- Job: holds the bolt that sets the height of a telescopic machine leg.
- Outer leg: 100 mm square steel tube, wall 3.5 mm, with a 17.5 mm hole in its rear face. The pad sits on that face, over the hole.
- Inner leg: its wall is 4 mm thick, starts 1.5 mm inside the outer tube's wall, and has 12.5 mm holes.
- Bolt: M16, 30 mm long under the head; the last 8 mm is a plain 12 mm point. Only this point may touch the inner leg, and it must pass right through the wall.
- Load: 6 kN along the leg, through the point.
- Room: bands round the leg end 43 mm below and begin 28 mm above the hole's axis. A 10 mm rod runs parallel to the leg, 36 mm to one side of that axis.
- Outdoors, in mud and rain.
- 6 a year.

The bolt settles the thickness. The inner leg's wall starts 5 mm beyond the pad and is 4 mm thick. For the 30 mm bolt to pass through it, the pad may be at most 21 mm thick. For the thread, which ends 22 mm under the head, to stay out of the hole, it must be at least 17 mm. I take 20 mm: the point comes through by 1 mm, and the M16 thread has 1.25 diameters of engagement.

A 40 × 20 flat bar sawn 40 mm long gives a square block with the thread in its middle. It keeps 8 mm from the upper band, and its edge stays 11 mm short of the rod.

S235 welds readily to the leg. The 6 kN acts only 7 mm inside the leg's outer face, so a weld round 160 mm of edge is lightly loaded. The thread is masked when the leg is painted.

The model, in CadQuery:

```python
"""Rear lock pad. x = 0 is the middle of the leg's rear face, so the hole's axis lies at x = -6; z runs from the bolt's head toward the leg."""

import cadquery as cq

PAD_H = 40
PAD_T = 20
INDEX_X = -6  # its index bolt
PAD_W, PAD_X = 40, INDEX_X  # at the rear
INDEX_D = 16

result = (
    cq.Workplane("XY", origin=(PAD_X, 0, 0))
    .rect(PAD_W, PAD_H)
    .circle(INDEX_D / 2)  # tapped
    .extrude(PAD_T)
)
```
